A carriage with four sample cells slides on two parallel rods in a bench photometer. Design the rod; at two per instrument we need 6,000 a year.

Take the inner face of the frame's front wall as zero. The rear wall's inner face is at 143 mm. Both walls are 2 mm sheet with a 3.4 mm hole on each rod's axis, and the rods must also tie these walls together. The carriage is 80 mm long, travels 63 mm and bears on the rod in plastic bores 6.2 mm high at its two ends.

The worst load comes from somebody leaning sideways on the pulled-out control: 50 N, 104 mm ahead of the carriage. One rod then takes 50 x 104 / 80 = 65 N across it, 80 mm from the front wall. Spilled water and ethanol reach the rods, and they run without grease.

Straightness, a smooth surface and resistance to spills matter here, so I start from ground 303 stainless bar, which also cuts well. A lathe faces it to 143 mm, and chamfers and taps both ends.

The diameter is 6 mm, which leaves 0.2 mm of upright clearance in the carriage's bores. Treated as a beam resting on the two walls, the rod sees 65 x 80 x 63 / 143 = 2,290 N·mm. Divided by a section modulus of 21.2 mm³, that is 108 MPa, about half of what annealed 303 bears before it stays bent.

Each end has an M3 thread 8 mm deep, with the drill going 2 mm further for the tap. Screws through the 3.4 mm holes pull the walls against the rod's end faces, so the rod's length sets their distance. The thread leaves 1.5 mm of steel round it. Chamfers of 0.3 mm let the rod enter the plastic bores without scraping them.

The model, in OpenSCAD:

```openscad
// Guide rod, along the z axis. Its middle is at z = 0, so the front wall's
// inner face, the brief's zero, is at z = -71.5.

$fn = 96;

CELL_PITCH = 21;
STROKE = 3 * CELL_PITCH;
CARRIAGE_L = 80;
ROD_D = 6;
GUIDE_L = CARRIAGE_L + STROKE;

BREAK = 0.3;  // chamfer on turned ends
TAP_DEPTH = 8;
eps = 0.01;

// A round rod centred on the z axis, with both ends chamfered.
module rod(d, l, chamfer) {
    rotate_extrude()
        polygon([
            [0, -l / 2],
            [d / 2 - chamfer, -l / 2],
            [d / 2, -l / 2 + chamfer],
            [d / 2, l / 2 - chamfer],
            [d / 2 - chamfer, l / 2],
            [0, l / 2]
        ]);
}

// A round hole, d across, that goes down from the top end of the rod.
module end_hole(d, depth) {
    translate([0, 0, GUIDE_L / 2 - depth])
        cylinder(d = d, h = depth + eps);
}

difference() {
    rod(ROD_D, GUIDE_L, BREAK);
    for (s = [0, 1])
        mirror([0, 0, s]) {
            end_hole(3, TAP_DEPTH);
            end_hole(2.5, TAP_DEPTH + 2);
        }
}
```
